Clockwise lifting propeller, seen from above, for a small toy quadcopter that also carries anticlockwise ones.

- It must give 0.17 N of thrust at 36,000 rpm for 0.7 mN m of torque. The peak is 1.0 mN m.
- Motor shaft: 0.8 mm diameter, plain, ending 5.6 mm above the motor's upper face.
- A fixed cap, 9.1 mm across, surrounds the shaft and stands 1.2 mm above that face.
- The propeller turns in a round opening of 46 mm.
- The user pushes it on and pulls it off by hand, and must be able to tell the two hands apart.
- It will strike grass, walls and fingers.
- Two per aircraft, 200,000 a year.

Blades that hit things should bend rather than snap, so this is a single PP injection moulding.

A diameter of 42 leaves 2 mm at the tips. The pitch is 28: at 600 rev/s that is 16.8 m/s, more than twice the 7 m/s or so of air drawn through the disc at full thrust, so the blade keeps a working angle. The two blades are cambered, 8.2 wide at most in plan, and taper from 0.8 thick in the middle to 0.2 at the trailing edge. Near the hub the twist stops at 34°.

The hub is 3.6 across and 5 high. Its bore is a 0.7 square, and the 0.8 shaft crushes the flats for grip without glue. The bore is blind and 3.9 deep. The shaft's end stops on its floor, which holds the hub 0.5 above the cap.

One pip under each blade marks this hand.

CAD program (CadQuery, mm):

```python
"""Propeller A. Its origin lies on the axis at the hub's lower end, 1.7 above the motor's upper face; HUB_Z and MOTOR_TOP are heights above the floor on which the aircraft stands."""

import math
import cadquery as cq

PROP_D, PROP_PITCH, PROP_CAMBER = 42, 28, 0.02
BLADE_PLAN = [(1.2, 1.1, 1), (4.5, 2.2, 0.85), (8, 3.4, 0.8), (11.5, 4.1, 0.8), (15, 4.1, 0.8), (18, 3.4, 0.8), (20, 2.1, 0.75), (PROP_D / 2, 0.5, 0.4)]  # radius, half chord, thickness; the middle is as thick as PP needs
AEROFOIL = [(-1, 0), (-0.8, 0.65), (-0.55, 0.95), (0, 1), (0.5, 1), (0.85, 0.8), (1, 0.3)]  # from the trailing edge to the leading edge: the share of the thickness over the edge's
BLADE_EDGE, BLADE_STEEPEST, BLADE_Z = 0.2, 34, 2.7
PIP_D, PIP_H, PIP_AT, PIP_PITCH = 0.9, 0.25, 6.5, 2  # one pip under each blade marks hand A, two mark hand B; the aircraft's arm under each propeller bears the same marks
HUB_D, HUB_H, HUB_Z, HUB_DIMPLE = 3.6, 5, 32.2, 1
HUB_BORE = 0.7  # square and blind: the 0.8 shaft crushes its flats and stops on its floor
MOTOR_TOP = 30.5
SHAFT_L = 5.6
HUB_BORE_L = MOTOR_TOP + SHAFT_L - HUB_Z
WALL = 0.9
LEAD_IN = 0.3


def blade_point(x, y, spin, lift=0.0):
    """A point of the cambered blade at radius x, lift above its middle surface; the leading edge is the high one."""
    slope = spin * min(PROP_PITCH / (2 * math.pi * x), math.tan(math.radians(BLADE_STEEPEST)))
    return cq.Vector(x, y, BLADE_Z + slope * y - PROP_CAMBER * y * y + lift * math.hypot(1, slope))


def blade_line(x, half, thick, spin, side):
    """The back (side 1), the face (-1) or the middle line (0) of the aerofoil at radius x."""
    points = [blade_point(x, spin * half * along, spin, side * (BLADE_EDGE + (thick - BLADE_EDGE) * share) / 2) for along, share in AEROFOIL]
    return cq.Edge.makeSpline(points, parameters=[along for along, _ in AEROFOIL])


def pips(spin):
    """How far the marks of a hand lie from the rotor's axis."""
    return [PIP_AT + k * PIP_PITCH for k in range(1 if spin < 0 else 2)]


spin = -1

sections = []
for row in BLADE_PLAN:
    back, face = blade_line(*row, spin, 1), blade_line(*row, spin, -1)
    sections.append(
        cq.Wire.assembleEdges(
            [
                back,
                cq.Edge.makeLine(back.endPoint(), face.endPoint()),
                face,
                cq.Edge.makeLine(face.startPoint(), back.startPoint()),
            ]
        )
    )
blade = cq.Workplane(obj=cq.Solid.makeLoft(sections)).union(
    cq.Workplane("XY", origin=(0, 0, BLADE_Z - WALL / 2 - PIP_H))
    .pushPoints([(x, 0) for x in pips(spin)])
    .circle(PIP_D / 2)
    .extrude(WALL / 2 + PIP_H)
)

prop = (
    cq.Workplane("XY")
    .circle(HUB_D / 2)
    .extrude(HUB_H)
    .faces(">Z")
    .edges()
    .fillet(0.4)
    .union(blade)
    .union(blade.rotate((0, 0, 0), (0, 0, 1), 180))
    .cut(cq.Workplane("XY").rect(HUB_BORE, HUB_BORE).extrude(HUB_BORE_L))
    .cut(cq.Workplane(obj=cq.Solid.makeCone(HUB_BORE / 2 + LEAD_IN, HUB_BORE / 3, 1.5 * LEAD_IN)))
    .cut(cq.Workplane(obj=cq.Solid.makeCone(HUB_DIMPLE / 3, HUB_DIMPLE / 2, LEAD_IN, cq.Vector(0, 0, HUB_H - LEAD_IN))))
)

result = prop
```
